- Holds up the right end of a drive cage above a computer's main board, and must lift out upward together with the cage.
- Datum: x from the case's centreline, y from the rear wall, z from the case's lower edge.
- Cage plate: underside z = 164, right edge x = 28, M4 screws from above at x = 20.5, y = 235 and 307.5. A cradle lip under it reaches x = 10.
- Floor: two M3 threaded posts, tops at z = 11, at x = 35, y = 275 and 308. A screwdriver comes straight down.
- Main board: front edge y = 261, top face z = 17.6, with parts up to about 40 above it.
- Plug-in cards begin at x = 50. Fans begin at y = 322.
- Should also offer a place for one 2.5-inch drive, M3 holes 76.6 x 61.72.
- Carries 25 N; 3,000 a year.

The board lies where a full-width leg would stand, so the leg has two widths. Above z = 84 it runs from y = 226 to 315, wide enough for both M4 screws and the four holes of a 2.5-inch drive. Below that it starts at y = 268, 7 mm in front of the board.

The narrow part is 47 mm wide. Taken as a 1 mm strip of that width over the full 153 mm height, it buckles at about 350 N, against 25 N.

The top flange turns left under the plate and holds two M4 clinch nuts. It ends at x = 11, just clear of the cradle. The foot turns right, out from under the plate, so its two screws are reached from above; it ends at x = 40.5, clear of the cards.

It is 1.0 mm DC01 steel, turret punched, bent twice and powder coated.

The part in FreeCAD (millimetres):

```python
"""Cage leg."""

import math

import FreeCAD as App
import Part
from FreeCAD import Vector

T, R = 1, 1  # sheet and inside bend radius; the brushed break of its cut edges is left off
FLOOR = 2 * T  # top of the floor, whose sheet lies T above the case's lower edge
STANDOFF_L = 10
POST_TOP = FLOOR - T + STANDOFF_L
CAGE_X = (-210, 28)
CAGE_TOP = 165
SUPPORT_Y = (226, 315)
SUPPORT_LIP = 16.5
LEG_Y = 268
LEG_KNEE = 84
LEG_FOOT = 13
LEG_POSTS = [(35, 275), (35, 308)]  # beside the plate, where a screwdriver reaches from above
SSD_HOLES, SSD_AT = (76.6, 61.72), (269, 122)  # 2.5-inch drive, SFF-8201, M3: hole spacing, and the pattern's centre in y and z
REAR_SCREW = (3, 0.5, 4, 7, 1.4)
CAGE_SCREW = (4, 0.7, 6, 9.4, 2.5)
PCB_SCREW = (3, 0.5, 6, 5.6, 2.4)
CLEAR = 0.5  # a clearance hole over its screw
NUTS = {3: (6.3, 1.5, 4.2), 4: (7.9, 2, 5.4)}
CAGE_SEATS = [(20.5, y) for y in (235, 307.5)]

BEND = R + T  # outside bend radius
inner, outer = CAGE_X[1] - T, CAGE_X[1]  # faces of the upright sheet
x, top, low = CAGE_X[1] - T / 2, CAGE_TOP - T, POST_TOP
diag = math.sqrt(0.5)  # x and z of a bend's midpoint, per unit of radius


def point(px, pz):
    return Vector(px, SUPPORT_Y[1], pz)


def line(a, b):
    return Part.LineSegment(point(*a), point(*b)).toShape()


def arc(a, b, c):
    return Part.Arc(point(*a), point(*b), point(*c)).toShape()


# upright sheet with the lip under the cage
cx, cz = outer - BEND, top - BEND
support = Part.Face(Part.Wire([
    line((outer, LEG_KNEE), (outer, cz)),
    arc((outer, cz), (cx + BEND * diag, cz + BEND * diag), (cx, top)),
    line((cx, top), (x - SUPPORT_LIP, top)),
    line((x - SUPPORT_LIP, top), (x - SUPPORT_LIP, top - T)),
    line((x - SUPPORT_LIP, top - T), (cx, top - T)),
    arc((cx, top - T), (cx + R * diag, cz + R * diag), (inner, cz)),
    line((inner, cz), (inner, LEG_KNEE)),
    line((inner, LEG_KNEE), (outer, LEG_KNEE)),
])).extrude(Vector(0, SUPPORT_Y[0] - SUPPORT_Y[1], 0))

# narrower leg with the foot on the posts
cx, cz = inner + BEND, low + BEND
foot = Part.Face(Part.Wire([
    line((inner, LEG_KNEE), (inner, cz)),
    arc((inner, cz), (cx - BEND * diag, cz - BEND * diag), (cx, low)),
    line((cx, low), (x + LEG_FOOT, low)),
    line((x + LEG_FOOT, low), (x + LEG_FOOT, low + T)),
    line((x + LEG_FOOT, low + T), (cx, low + T)),
    arc((cx, low + T), (cx - R * diag, cz - R * diag), (outer, cz)),
    line((outer, cz), (outer, LEG_KNEE)),
    line((outer, LEG_KNEE), (inner, LEG_KNEE)),
])).extrude(Vector(0, LEG_Y - SUPPORT_Y[1], 0))

post_holes = [
    Part.makeCylinder((REAR_SCREW[0] + CLEAR) / 2, T, Vector(px, py, low))
    for px, py in LEG_POSTS
]

# the screw holes of a 2.5-inch drive
ssd_holes = [
    Part.makeCylinder(
        (PCB_SCREW[0] + CLEAR) / 2,
        T,
        Vector(inner, SSD_AT[0] + i * SSD_HOLES[0] / 2, SSD_AT[1] + j * SSD_HOLES[1] / 2),
        Vector(1, 0, 0),
    )
    for i in (-1, 1)
    for j in (-1, 1)
]

# holes for clinch nuts
nut_holes = [
    Part.makeCylinder(NUTS[CAGE_SCREW[0]][2] / 2, T, Vector(px, py, top - T))
    for px, py in CAGE_SEATS
]

result = support.fuse(foot).removeSplitter().cut(post_holes + ssd_holes + nut_holes)
Part.show(result)
```
